Each main leg of a UAV is braced by a diagonal strut running forward to the fuselage; this part is the strut's upper anchor, 48 a year. Take the strut's 8 mm bolt as datum, with "up" along the leg's 45° slope.

The strut arrives from behind and below, 33° off the fore-and-aft line, and pulls with 2.2 kN when the wheel brakes. A 3 mm fuselage frame has its front face 22.5 mm aft of the bolt, with two holes for M5 screws 41 and 59 mm up. The belly skin crosses about 27 mm up, and its window is 52 mm wide, from 26 mm ahead of the bolt to 26 mm behind. The strut's flat end lies against the lug's lower face, which looks down and inboard. The lower half hangs out in rain and runway spray.

The pull has a large aft part, 2.2 kN x cos 33° = 1.85 kN, and the frame stands just behind. So the lug is a flat plate set edge-on to the frame: that part presses it against the frame, and the two screws take the 1.2 kN along the slope, 0.6 kN each. Tipping, 1.85 x 31 + 1.2 x 22.5 = 84 N m, puts about 2.7 kN on the upper one.

It is laser-cut from 9.5 mm 6061, 44.5 x 83 mm. The thickness is chosen for the M5 threads, which are tapped 15 mm deep into the rear edge with 2.3 mm of metal on either side. Bending is mild: 1.85 kN about 31 mm below the frame's edge gives 18 MPa across the full width.

The strut's hole is 8.2 mm, drilled for a close fit. Corners are rounded by 3 mm, and the plate is painted because half of it stays outside.

CAD program (CadQuery, mm):

```python
"""Strut lug. x runs aft from the strut's bolt, y up the leg's slope; the bolt is at x = 0, y = 465."""

import cadquery as cq

T30 = 3.04
T95 = 9.53
CRADLE_X = (1638, 1930)
LUG_AT = 465
LUG_X = 1906
LUG_W = 44
LUG_BOLTS = (506, 524)

PITCH = {3: 0.5, 4: 0.7, 5: 0.8, 6: 1, 8: 1.25, 10: 1.5, 12: 1.75, 16: 2, 20: 1.5, 22: 1.5, 30: 2}

LUG_BACK = CRADLE_X[1] - T30 / 2 - LUG_X
LUG_FOOT = LUG_AT - 16
LUG_TOP = LUG_BOLTS[1] + 8
BOLT_D = 5
BOLT_DEPTH = 15

# The plate, with its corners rounded
lug = (
    cq.Workplane("XY", origin=(-LUG_W / 2, LUG_FOOT, 0))
    .rect(LUG_BACK + LUG_W / 2, LUG_TOP - LUG_FOOT, centered=False)
    .extrude(T95 / 2, both=True)
    .edges("|Z")
    .fillet(3)
)

# The strut's bolt
lug = (
    lug.copyWorkplane(cq.Workplane("XY", origin=(0, 0, T95 / 2)))
    .pushPoints([(0, LUG_AT)])
    .hole(8.2)
)

# Blind tapped holes in the back edge, each with its tapping drill running on deeper
bolts = [(s, 0) for s in LUG_BOLTS]
result = (
    lug.copyWorkplane(cq.Workplane("YZ", origin=(LUG_BACK, 0, 0)))
    .pushPoints(bolts)
    .hole(BOLT_D, BOLT_DEPTH)
    .pushPoints(bolts)
    .hole(BOLT_D - PITCH[BOLT_D], BOLT_DEPTH + 2 * PITCH[BOLT_D])
)
```
